A strap loop of 3.5 mm wire has to be fixed to the bottom bow of a horn, whose brass wall is only 0.5 mm thick. This part goes between them and spreads the pull.

The datum is the middle of the loop, on the player's side of the tube. The loop's two feet stand 15.75 mm either way from it along the tube and are brazed on. The tube grows from about 33 to 35 mm outside over this stretch, and its centre line curves with a radius of about 90 mm. The strap pulls with up to 60 N in any direction, 10 mm above the part. It is in sight and gets sweat and rain. 600 a year.

The feet reach 15.75 + 1.75 = 17.5 mm from the middle, so a round plate of 35.5 mm is just large enough to carry both with a 0.25 mm margin. Its area is about 990 mm², against 19 mm² for the two wire ends alone, and the solder under it sees 60 / 990 = 0.06 MPa in shear on average. The strap pulls 10 mm up, so it also tips the plate with 60 × 10 = 600 N·mm. On a flat, stiff disc that would lift the edge with 600 / (π × 35.5³ / 32) = 0.14 MPa. The sheet is thin and the feet stand at its rim, so the solder beside them sees more than either figure, and has to fill the gap right out to the edge there.

Because the tube both tapers and curves, a plate rolled to a plain cylinder would gape. I press a cut blank to the tube's own shape, 0.1 mm clear of it for solder, and trim it afterwards. The outline is worked out on the curved surface, so the plate stays round as it wraps some 58 degrees each way.

The sheet is 0.5 mm nickel silver. It matches the wall below, bends with it and needs no plating against sweat.

The model, in CadQuery:

```python
"""Bow plate."""

from functools import cache
from itertools import accumulate, pairwise
from math import cos, dist, radians, sin
import cadquery as cq

WALL = 0.5
GAP = 0.1
FRONT = (0, -1, 0)


def polar(r, angle):
    return r * cos(radians(angle)), r * sin(radians(angle))


BRANCH_JOINT, BRANCH_D, BRANCH_FERRULE_L, BRANCH_LAP = cq.Plane((116, 0, 230.5), normal=(0.04, 0, 1)), 18.6, 26, 4
BELL_JOINT, BELL_D, BELL_FERRULE_L = cq.Plane((150.5, 0, 177), normal=(0.1, 0, 1)), 47, 33
BOW = (((*(BRANCH_JOINT.origin + BRANCH_JOINT.zDir * BRANCH_FERRULE_L).toTuple(), BRANCH_D), (116.5, 0, 307, 18.7), (107, 0, 352.5, 19), (75, 0, 389, 19.8), (37.5, 0, 399, 21.1),
        (1.5, 0, 385, 22.4), (-28, 0, 348.5, 23.8), (-46, 0, 293, 25.9), (-54, 0, 218, 28.1), (-52, 0, 150.5, 29.8), (-42, 0, 84.5, 31.1), (-13.5, 0, 42, 32),
        (35.5, 0, 22, 33.6), (87, 0, 32.5, 36.7), (123, 0, 71, 39.9), (143, 0, 130.5, 43.4), (*BELL_JOINT.origin.toTuple(), BELL_D)),
       (BRANCH_JOINT.zDir.toTuple(), BELL_JOINT.zDir.toTuple()), (BRANCH_FERRULE_L - BRANCH_LAP, BELL_FERRULE_L / 2), FRONT)
BOW_PLATE = (BOW, 649, 95)
PLATE_D = 35.5
PATCH_REACH = PLATE_D / 2 + 7


@cache
def spine(body):
    """A tapered tube's centre line, and its diameter over its length."""
    rows, headings = body[:2]
    lengths = [0, *accumulate(dist(a[:3], b[:3]) for a, b in pairwise(rows))]
    return (cq.Edge.makeSpline([cq.Vector(*r[:3]) for r in rows], [cq.Vector(*h) for h in headings], parameters=lengths, scale=False),
            cq.Edge.makeSpline([cq.Vector(s, r[3], 0) for s, r in zip(lengths, rows)]))


def station(body, s):
    """The cross plane s along a tapered tube (x to its outer side, y away from the player) and its radius there."""
    line, girth = spine(body)
    t = s / line.Length()
    heading = line.tangentAt(t)
    return cq.Plane(line.positionAt(t), heading.cross(cq.Vector(*body[3])), heading), girth.positionAt(t).y / 2


def seat(body, s, angle):
    """The plane that touches a tapered tube from outside, x along the tube."""
    plane, r = station(body, s)
    point = plane.toWorldCoords(polar(r + GAP, -angle))
    return cq.Plane(point, plane.zDir, point - plane.origin)


def sector(r0, r1, angle, half):
    start, middle, end = -angle - half, -angle, -angle + half
    return (
        cq.Workplane("XY")
        .moveTo(*polar(r0, start))
        .threePointArc(polar(r0, middle), polar(r0, end))
        .lineTo(*polar(r1, end))
        .threePointArc(polar(r1, middle), polar(r1, start))
        .close()
        .val()
    )


def skin(body, frame, span, section, step=14):
    """A loft of section(radius, s) along a tapered tube, in the coordinates of frame."""
    count = max(round((span[1] - span[0]) / step), 4)
    to_frame = cq.Location(frame).inverse
    wires = []
    for s in (span[0] + (span[1] - span[0]) * k / count for k in range(count + 1)):
        plane, r = station(body, s)
        wires.append(section(r, s).moved(to_frame * cq.Location(plane)))
    return cq.Workplane(obj=cq.Solid.makeLoft(wires))


def wrapped_disc(place):
    """A round plate's outline once it is wrapped on the tube."""
    r = station(*place[:2])[1] + GAP + WALL
    points = [(x, r * sin(y / r)) for x, y in (polar(PLATE_D / 2, a) for a in range(0, 360, 20))]
    return cq.Workplane("XY").spline(points, periodic=True, makeWire=True)


place = BOW_PLATE
outline = wrapped_disc(BOW_PLATE)

body, s, angle = place
plate = outline.extrude(30, both=True).intersect(
    skin(body, seat(*place), (s - PATCH_REACH, s + PATCH_REACH), lambda r, s: sector(r + GAP, r + GAP + WALL, angle, 75))
)

result = plate
```
